In a milling fixture, a cylinder lifts this piece 4 mm, turns it 90° and pulls it down to clamp a loose plate. Datum: the top face of the holder on the cylinder's rod, on the rod's axis.

- Holder: a centring seat 14 mm in diameter and 3 mm deep, and two M3 threads at x ±10.
- The plate's hardened seat has its top face at 36 mm when clamped. It is 5 mm thick, with a slot 8.5 mm along x and 13 mm along y, chamfered 0.5 mm round its lower edge.
- The piece passes the slot when turned and bears across it along x when clamped.
- A wiper seals on a 12 mm round between 13 and 19 mm up, through the whole 4 mm lift.
- Room around the holder's face: 30 mm in diameter, up to 12 mm above the datum when clamped. Screw heads and the 4 mm lift must fit in it too.
- Pull: 740 N, several hundred times a day, in coolant.
- 250 a year.

I turn this from 42CrMo4 and mill two flats on the head. The head is 11 mm across and 6.5 mm over the flats, so it passes the slot with 1 mm a side and then overlaps its edges by up to 1.25 mm. That leaves about 12 mm² to carry 740 N, some 60 MPa, so the head is hardened to 45 HRC. Its R3 crown guides the plate's slot over it lengthwise only. Across the flats the crown drops a mere 0.1 mm, but there the slot's own 0.5 mm chamfer guides it: with the 1 mm a side, it catches an error of 1.5 mm.

The neck is 6 mm in diameter, stressed to 26 MPa. It is 9 mm long: the seat's 5 mm plus the 4 mm lift, so the thicker shank never enters the slot. A cone leads down to the 12 mm shank on which the wiper runs.

At the foot, a 13.95 mm spigot centres the stud. A flange 26 mm in diameter and 4 mm thick is just wide enough for two M3 heads. The two screws carry the pull, at 370 N / 5 mm² = 74 MPa each, and fix the head's angle.

CAD program (FreeCAD, mm):

```python
"""Pull stud. z = 0 is the face that bears on the wear seat."""

import FreeCAD as App
import Part
from FreeCAD import Vector

BASE_T = 20
CARRIER_T = 25
LEAD_IN = 0.5
PILLAR_L = 105
PLAY = 0.05  # off a shaft's diameter
CLEAR = {3: 3.4, 4: 4.5, 5: 5.5, 6: 6.6, 8: 9, 10: 11, 12: 13.5}
NEST_T = 20
DECK_T = 0.5
PLATE_T = 8
PAD_T = 8
FACING_T = 0.5
CARRIER_Z = BASE_T + PILLAR_L
NEST_Z = CARRIER_Z + CARRIER_T
DECK_Z = NEST_Z + NEST_T
FACING_Z = DECK_Z + DECK_T
PAD_Z = FACING_Z + FACING_T
PLATE_Z = PAD_Z + PAD_T
TOP_Z = PLATE_Z + PLATE_T
ROD_TOP = 10
HEAD_D, HEAD_H, HEAD_R, HEAD_FLATS = 11, 5, 3, 6.5
NECK_D, NECK_L, SHOULDER_L, STUD_D, FLANGE_D, FLANGE_T = 6, 9, 4, 12, 26, 4
HOLDER_H = 16
STUD_SEAT_D = 14
STUD_SPIGOT_H = 2
FLANGE_HOLES = [(-10, 0), (10, 0)]
HOLDER_Z = CARRIER_Z + ROD_TOP
STUD_L = TOP_Z - HOLDER_Z - HOLDER_H  # from the head's bearing face to the flange's


def half_section(*points):
    """A closed outline of (radius, z), to be revolved about z."""
    return Part.Face(Part.makePolygon([Vector(r, 0, z) for r, z in points + points[:1]]))


spigot, flange, tip = (STUD_SEAT_D - PLAY) / 2, FLANGE_T - STUD_L, -STUD_L - STUD_SPIGOT_H
stud = half_section((0, tip), (spigot - LEAD_IN, tip), (spigot, tip + LEAD_IN), (spigot, -STUD_L), (FLANGE_D / 2, -STUD_L), (FLANGE_D / 2, flange),
                    (STUD_D / 2, flange), (STUD_D / 2, -NECK_L - SHOULDER_L), (NECK_D / 2, -NECK_L),
                    (NECK_D / 2, 0), (HEAD_D / 2, 0), (HEAD_D / 2, HEAD_H), (0, HEAD_H)).revolve(Vector(0, 0, 0), Vector(0, 0, 1), 360)
stud = stud.makeFillet(HEAD_R, [e for e in stud.Edges if abs(e.CenterOfMass.z - HEAD_H) < 1e-6])
for y in (-HEAD_FLATS / 2 - HEAD_D, HEAD_FLATS / 2):
    stud = stud.cut(Part.makeBox(2 * HEAD_D, HEAD_D, HEAD_H, Vector(-HEAD_D, y, 0)))
for x, y in FLANGE_HOLES:
    stud = stud.cut(Part.makeCylinder(CLEAR[3] / 2, FLANGE_T, Vector(x, y, -STUD_L)))

result = stud
Part.show(result)
```
